Above a xenon lamp in a laboratory detector, an earthed screen is needed between the lamp's top and the case's cover, and between the lamp and the optics at its right, with a way through for the lamp's high-voltage lead. With x from the case's left side, y from its front wall and z from the table, in mm, it stands on a black aluminium block whose top is at z 124, with M3 threads at x/y 110/30 and 110/55; the lamp's cap, within x 29 to 75 and up to z 192, is drawn out forward beneath it, and the cover's inside is at z 206.5. The lead passes at y 23, z 181 in a grommet for a 14 mm hole in 1.5 mm sheet; the screen bears only its own weight and the lead's, close to a warm lamp, and 600 are needed a year.

The screen has to start on the block at the right, rise beside the lamp and reach over it. One strip folded to a Z does that with two bends and no joints: foot, wall and roof.

It is laser-cut from 1.5 mm aluminium 5052, which stands the lamp's warmth where a plastic might creep, and anodised black so that it returns little light. The foot stays bare, like the block's top beneath it, and earths the screen through the block.

The wall stands at x 96.5. From it the roof runs 86.5 mm to the left, past the far side of the lamp's cap. Its underside is at z 199.2, so the cap slides out with 7 mm to spare, and the cover is still almost 6 mm above. The strip is 60 mm deep from front to back.

The roof weighs about 0.2 N. At 43 mm from the wall that is 9 N mm, or 9 / (46 x 1.5² / 6) = 0.5 MPa in the wall beside the lead's 14 mm hole, so it needs no second support.

The model, in OpenSCAD:

```openscad
// Lamp shield.

$fn = 96;

CLEAR_3 = 3.4;
T = 1.5;     // sheet and its inside radius
BEND = 1.5;
BEAM_Z = 107;
CELL_XY = [123, 50];
CELL_BLOCK_TOP = 17;
SHIELD_SCREWS = [[-13, -20], [-13, 5]];
SHIELD_X = 96.5;
SHIELD_GROMMET = [23, 181];

foot = BEAM_Z + CELL_BLOCK_TOP + T / 2;
wall = SHIELD_X + T / 2;
top = 200;
eps = 0.01;

function arc(centre, r, from, to, steps = $fn / 4) =
    [for (i = [0:steps])
        let (a = from + (to - from) * i / steps)
        centre + r * [cos(a), sin(a)]];

// Drills down from the origin.
module bore(d, depth) {
    translate([0, 0, -depth - eps])
        cylinder(d = d, h = depth + 2 * eps);
}

// Bent sheet, around its middle line.
module section() {
    r = BEND + T / 2;
    low = [wall + r, foot + r];
    high = [wall - r, top - r];
    polygon(concat(
        [[117, foot + T / 2]],
        arc(low, BEND, 270, 180),
        arc(high, BEND + T, 0, 90),
        [[10, top + T / 2], [10, top - T / 2]],
        arc(high, BEND, 90, 0),
        arc(low, BEND + T, 180, 270),
        [[117, foot - T / 2]]
    ));
}

module shield() {
    difference() {
        translate([0, 64, 0])
            rotate([90, 0, 0])
                linear_extrude(height = 60)
                    section();

        translate([CELL_XY[0], CELL_XY[1], BEAM_Z])
            for (p = SHIELD_SCREWS)
                translate([p[0], p[1], CELL_BLOCK_TOP + T])
                    bore(CLEAR_3, T);

        translate([SHIELD_X, SHIELD_GROMMET[0], SHIELD_GROMMET[1]])
            rotate([0, -90, 0])
                bore(14, T);
    }
}

shield();
```
